- Ties the back of a rack console to a slide bar, wherever along the bar that back falls, and keeps it from lifting.
- Datum: rear post's rear face, rack hole line, middle of the unit.
- The bar is a channel 35.3 mm high, from 2.5 to 7.0 mm inboard, open outboard. Its neck stops the bracket 14 mm ahead of the datum. In the shortest cabinet a rail closes the space at 71 mm.
- The console's back can lie up to 67 mm behind the datum. Its M4 screw is 18.5 mm inboard, level with the middle; its side is 12.5 mm inboard.
- In between, the post's edge is 7.55 mm inboard. The bar's neck has a slot there, 15.5 mm high.
- Lift: 25 N at the screw. Slid by hand, then screwed.
- Indoors, black, but bare round the console's screw for the earth bond; 4,000 a year, for both hands.

This is a C-shaped clip with a long tongue, folded from 1.2 mm galvanised DC01. The blank is laser cut and tumbled, and the finished piece is powder coated, with the tab masked round its hole for the earth bond.

The clip is 52 mm long, which fits the shortest cabinet. Its groove is 36 mm high, for 0.7 mm of play before coating, and its lips hook over the bar's edges. The tongue reaches 85 mm back, enough for the rearmost console. It steps 1.2 mm inboard to pass the post with 1 mm to spare. The step slopes at 13 degrees and is bent first, while the clip is flat.

At 13 mm high the tongue clears the slot by 1.25 mm above and below. Lift bends it on edge: 25 x 83 / (1.2 x 13² / 6) = 61 MPa. Sideways it is weak, and yields at about 8 N until screwed to the console.

The tab's 5.5 mm hole lies 0.25 mm further inboard than the M4 screw, which leaves the screw at least 0.5 mm all round. Top and bottom match, so it serves both hands.

The model, in OpenSCAD:

```openscad
/*
Sliding bracket.

x runs forward from the clip's rear end, which is 14 mm ahead of the datum when the bracket is against the neck.
y runs outboard from 9.75 mm inboard of the rack hole line, and z up from the middle of the unit.
*/

$fn = 96;

T = 1.2;
CORNER = 1;                         // radius on cut corners
STEP_ANGLE = 13;                    // steps of one thickness slope gently, so that the brake's die clears them
GROOVE_H = 36;
SIDE_PLAY = 0.35;
CLIP_LIP_Z = 15.1;
BAR_D = 4.5;                        // over its edges
BAR_Y = 2 * T + SIDE_PLAY;
CLIP_L = 52;
TONGUE_L = 85;
TONGUE_H = 13;
TONGUE_X = -1.5;
TAB_W = 13.3;
TAB_HOLE_D = 5.5;
TAB_HOLE_Y = -9;                    // for an M4 screw into the console's back; at mid-height, so level in both hands
LIP = BAR_Y + BAR_D + SIDE_PLAY + T / 2;
STEP_L = T / tan(STEP_ANGLE);
INSIDE_R = T / 2;                   // bend radii
OUTSIDE_R = INSIDE_R + T;
MITRE = T / 2 * tan(STEP_ANGLE / 2);    // shift of the step's corners from the middle line to the faces
eps = 0.01;

// The arc of radius r that rounds the corner b between a and c.
function fillet(a, b, c, r) =
    let (
        u = (a - b) / norm(a - b),
        v = (c - b) / norm(c - b),
        half = acos(u * v) / 2,
        centre = b + (u + v) / norm(u + v) * r / sin(half),
        from = b + u * r / tan(half) - centre,
        start = atan2(from[1], from[0]),
        sweep = sign(cross(b - a, c - b)) * (180 - 2 * half),
        steps = ceil($fn * abs(sweep) / 360)
    )
    [for (i = [0:steps]) centre + r * [cos(start + sweep * i / steps), sin(start + sweep * i / steps)]];

// Extrudes a profile drawn in y and z along x.
module along_x(length) {
    rotate([90, 0, 90]) linear_extrude(length) children();
}

module rounded_rect(width, height, r) {
    offset(r = r) offset(delta = -r)
        translate([0, -height / 2]) square([width, height]);
}

// opening between the lips, flared round their corners
module opening() {
    translate([0, LIP + T, 0]) rotate([90, 0, 0]) linear_extrude(2 * T)
        difference() {
            translate([-eps, -CLIP_LIP_Z - CORNER])
                square([CLIP_L + 2 * eps, 2 * (CLIP_LIP_Z + CORNER)]);
            for (side = [-1, 1])
                hull()
                    for (x = [CORNER, CLIP_L - CORNER])
                        translate([x, side * (CLIP_LIP_Z + CORNER)]) circle(CORNER);
        }
}

// clip round the bar
module clip() {
    difference() {
        along_x(CLIP_L)
            difference() {
                translate([T, 0]) rounded_rect(LIP - T / 2, GROOVE_H + 2 * T, OUTSIDE_R);
                translate([2 * T, 0]) rounded_rect(LIP - 2.5 * T, GROOVE_H, INSIDE_R);
            }
        opening();
    }
}

// stepped tongue and its tab
outside = [[TONGUE_X - MITRE, 2 * T], [TONGUE_X - STEP_L + MITRE, 0], [-TONGUE_L, T]];
inside = [[TONGUE_X + MITRE, T], [TONGUE_X - STEP_L - MITRE, T], [T - TONGUE_L, 0]];

module tongue_profile() {
    front_top = [eps, 2 * T];
    front_bottom = [eps, T];
    tab_rear = [-TONGUE_L, -TAB_W - eps];
    tab_front = [T - TONGUE_L, -TAB_W - eps];
    polygon(concat(
        [front_top],
        fillet(front_top, outside[0], inside[1], OUTSIDE_R),
        fillet(outside[0], inside[1], outside[2], INSIDE_R),
        fillet(inside[1], outside[2], tab_rear, OUTSIDE_R),
        [tab_rear, tab_front],
        fillet(tab_front, inside[2], outside[1], INSIDE_R),
        fillet(inside[2], outside[1], inside[0], OUTSIDE_R),
        fillet(outside[1], inside[0], front_bottom, INSIDE_R),
        [front_bottom]
    ));
}

// tongue seen along x, with the tab's rounded corners and its hole
module tab_profile() {
    difference() {
        hull() {
            translate([0, -TONGUE_H / 2]) square([2 * T + eps, TONGUE_H]);
            for (side = [-1, 1])
                translate([CORNER - TAB_W, side * (TONGUE_H / 2 - CORNER)]) circle(CORNER);
        }
        translate([TAB_HOLE_Y, 0]) circle(d = TAB_HOLE_D);
    }
}

module tongue() {
    intersection() {
        linear_extrude(TONGUE_H + 2 * eps, center = true) tongue_profile();
        translate([-TONGUE_L - eps, 0, 0]) along_x(TONGUE_L + 3 * eps) tab_profile();
    }
}

union() {
    clip();
    tongue();
}
```
